This long arm carries an air-speed probe ahead of a cart, and must disturb the air as little as it can. It slides in two nylon-lined cradles made for 20 mm round. With the front cradle as datum, the rear one is 800 mm behind, and each liner reaches 11.6 mm either side of its middle. The probe's axis is 1,895 mm ahead, and must be able to go 100 mm further. The probe's clamp grips the arm from 24 to 72 mm behind that axis, with an M4 cross screw at 54 mm. A plug glued into the arm's rear end has a 24 mm head, which stops against the rear liner so that the arm can't be pulled out of its cradle. Probe and payload weigh 12.3 N together. The tip's droop is levelled out at the cradles, which allow a slope of 4 degrees. Ten are needed a year, for indoor use.

The cradles fix the outside at 20 mm, which leaves wall, material and length. I take 20 x 1.5 mm tube in stainless 304, sawn and polished so that it slides on nylon and needs no paint that would wear.

At full reach the moment is 6.76 N/m x 2.012² / 2 + 12.3 N x 2.012 m = 38 N m. On a section modulus of 375 mm³ that is 102 MPa, about half of yield. Aluminium of the same size would be strong enough in a good alloy, but would droop nearly three times as far under the probe's weight.

The length is 2,800 mm. The front end sits 24 mm behind the probe's axis, so 129 mm stands out behind the rear cradle's middle. That leaves 117 mm of run-out before the plug's head reaches the liner.

One 4.5 mm hole goes through both walls, 30 mm from the front end, for the cross screw. Hardly any bending reaches it there.

CAD program (build123d, mm):

```python
"""Boom. Along z from its front end."""

from build123d import *

CLEAR = {3: 3.4, 4: 4.5, 5: 5.5, 6: 6.6}
BOOM_D = 20
BOOM_L = 2800
BOOM_WALL = 1.5
BOOM_START = 24
TEE_CROSS = 54


def facing(point, way):
    """The place whose z axis points along way."""
    return Plane(origin=point, z_dir=way).location


with BuildPart() as boom:
    with BuildSketch():
        Circle(BOOM_D / 2)
        Circle(BOOM_D / 2 - BOOM_WALL, mode=Mode.SUBTRACT)
    extrude(amount=BOOM_L)
    with Locations(facing((0, 0, TEE_CROSS - BOOM_START), (1, 0, 0))):
        Hole(CLEAR[4] / 2)

result = boom.part
```
